- Job: the foot of a telescopic strut on a bone fixator's ring. It carries one pin of a universal joint and swivels on the ring.
- Datum: the fork's seat on the ring's upper face, z upward.
- Ring: 8 mm thick, with an 8 mm hole.
- Bolt from below: M6, with a 7.96 mm shoulder that ends at z = −2.1 and a tip at z = 5.4. Bolt and fork turn together. It is tightened to 4 N m, none of which may reach the strut.
- Wave washer: 0.5 mm thick, between the bolt's head and the ring's underside. It draws the fork down onto its seat.
- Joint pin: 3 mm diameter, 14 mm long, level, at z = 14.5. It is fixed in a block 8 mm wide and turns in the fork.
- The opposing fork swings 55° each way about this pin; its corners sweep a radius of 8.1 mm.
- Load: 600 N along the strut, up to 45° off vertical.
- Sweat, showers, one steam cycle.
- 3,600 a year.

Two ears, a pilot and flats on one small body would take several milling set-ups. At 3,600 a year I mould it in 316 powder, then ream the pin holes and tap the M6 thread.

The body is 14 mm across, to suit the pin. The ears stand 8.15 mm apart at the pin. Their draft narrows this to 8.08 mm at the lower edge of the block's face, 3.5 mm further down, so the block has about 0.08 mm of play. Each ear is about 2.9 mm thick, of which 2.5 mm bear on the pin behind the lead-in, so 300 N on a 3 mm pin presses it with about 41 MPa. The holes are 3.04 mm, so the pin turns.

The floor between the ears is at 6 mm. The opposing fork's corners come down to 14.5 − 8.1 = 6.4 mm, so they pass, and the bolt's tip stays below the floor.

A 7.8 mm pilot, 2.1 mm long, reaches down to the bolt's shoulder. The bolt therefore tightens against the fork and doesn't clamp the ring. Flats 11 mm apart on the open sides take a spanner that holds the fork against the 4 N m.

CAD program (build123d, mm):

```python
"""Small pin fork. Its pilot is longer by the wave washer, which draws it onto the ring: it neither floats nor lets the strut roll."""

import math
from build123d import *

LEAD_IN = 0.3  # at the mouths of bores
BOSS_D, BOSS_H = 7.8, 1.6  # a ring fork's pilot in the strut hole
WAVE_T = 0.5
LOWER_BOSS_H = BOSS_H + WAVE_T
ROD_D = 6
FORK_D, FORK_BASE, FORK_H, EYE_R, NECK_W, NECK_R = 14, 6, 14.5, 4, 5.2, 4
FORK_EDGE = 0.3
FORK_AF = 11  # a ring fork's flats, for an ISO 272 spanner
EAR_GAP = 8.15
DOWEL_RUN = 3.04
DRAFT = 0.7
ABOVE = (Align.CENTER, Align.CENTER, Align.MIN)
CUT = Mode.SUBTRACT
KEEP = Mode.INTERSECT


def lean(length, angle=DRAFT):
    return length * math.tan(math.radians(angle))


def outline(points, plane=Plane.XY):
    """A sketch through corners (u, v) or (u, v, radius)."""
    area = sum(a[0] * b[1] - a[1] * b[0] for a, b in zip(points, points[1:] + points[:1]))
    with BuildSketch(plane) as sketch:
        Polygon(*[p[:2] for p in (points if area > 0 else points[::-1])], align=None)
        for u, v, radius in (p for p in points if len(p) > 2):
            fillet(sketch.vertices().sort_by_distance((u, v, 0))[0], radius)
    return sketch.sketch


def both_sides(half):
    """The corners of an outline that is symmetric about v = 0, from those on one side."""
    return half + [(p[0], -p[1], *p[2:]) for p in half[::-1] if p[1]]


def disc(plane, d, *places):
    with BuildSketch(plane) as sketch:
        with Locations(*(places or [(0, 0)])):
            Circle(d / 2)
    return sketch.sketch


def level(z):
    return Plane.XY.offset(z)


def turned(profile):
    """A body of revolution about z from corners (radius, z)."""
    with BuildPart() as body:
        revolve(outline(profile, Plane.XZ), Axis.Z)
    return body.part


def pin_hole(plane, d, rim, cored=0):
    """A hole along the plane's normal with a lead-in at each end, so far from the middle; a mould leaves it under size by cored."""
    r, start = (d - cored) / 2, rim - LEAD_IN - cored / 2
    half = [(0, rim + 1), (d / 2 + LEAD_IN + 1, rim + 1), (r, start)]
    return plane.location * turned(half + [(u, -v) for u, v in half[::-1]])


def eye_outline(pivot, half, bottom):
    """An ear seen along its pin: a round eye on a neck that flares into the full width."""
    scoop = (NECK_W / 2 + NECK_R, pivot - math.sqrt((EYE_R + NECK_R) ** 2 - (NECK_W / 2 + NECK_R) ** 2))
    touch = Vector(0, pivot) + (Vector(scoop) - Vector(0, pivot)) * (EYE_R / (EYE_R + NECK_R))
    foot = scoop[1] - NECK_R
    with BuildSketch() as ear:
        with BuildLine():
            Polyline((0, bottom), (half, bottom), (half, foot), (scoop[0], foot))
            ThreePointArc((scoop[0], foot), (NECK_W / 2, scoop[1]), touch)
            RadiusArc(touch, (0, pivot + EYE_R), -EYE_R)
            mirror(about=Plane.YZ)
        make_face()
    return ear.sketch


def fork_gap():
    """The room between a fork's ears, with draft, down to the bevelled base; its corners are round."""
    root, tip = (EAR_GAP / 2 + lean(z - FORK_H, 0.55) for z in (0, FORK_H + 2 * EYE_R))
    with BuildPart() as gap:
        extrude(outline([(-root, 0), (root, 0), (tip, FORK_H + 2 * EYE_R), (-tip, FORK_H + 2 * EYE_R)], Plane.XZ), FORK_D, both=True)
        base = [(-FORK_D, -1), (FORK_D, -1), (FORK_D, 3.5), (7, 3.5), (4.5, FORK_BASE), (-4.5, FORK_BASE), (-7, 3.5), (-FORK_D, 3.5)]
        extrude(outline(base, Plane.YZ), FORK_D, both=True, mode=CUT)
        fillet([edge for edge in gap.edges() if abs(edge.center().X) > 1 and abs(edge.center().Y) < FORK_D - 1 and edge.center().Z < FORK_BASE + 1], 0.5)
    return gap.part


pin = DOWEL_RUN
boss = LOWER_BOSS_H
edge = FORK_EDGE
thread = ROD_D
cored = 0

with BuildPart() as body:
    Cylinder(FORK_D / 2, FORK_H + EYE_R + 1, align=ABOVE)
    chamfer(body.edges().sort_by(Axis.Z)[0], edge)
    extrude(Plane.YZ * eye_outline(FORK_H, FORK_D, -1), FORK_D, both=True, mode=KEEP)
    add(fork_gap(), mode=CUT)
    add(pin_hole(Plane.YZ.shift_origin((0, 0, FORK_H)), pin, math.sqrt(FORK_D ** 2 - pin ** 2) / 2, cored), mode=CUT)
    if boss:
        add(turned([(0, -boss), (BOSS_D / 2 - 0.15, -boss), (BOSS_D / 2, LEAD_IN - boss), (BOSS_D / 2, 0), (0, 0)]))
        drafted = FORK_AF / 2 - lean(FORK_D, 0.55)
        extrude(outline(both_sides([(-FORK_D, drafted), (0, FORK_AF / 2), (FORK_D, drafted)])), 2 * FORK_H, both=True, mode=KEEP)
    extrude(disc(level(-boss), thread - cored), boss + FORK_BASE + 1, mode=CUT)

result = body.part
```
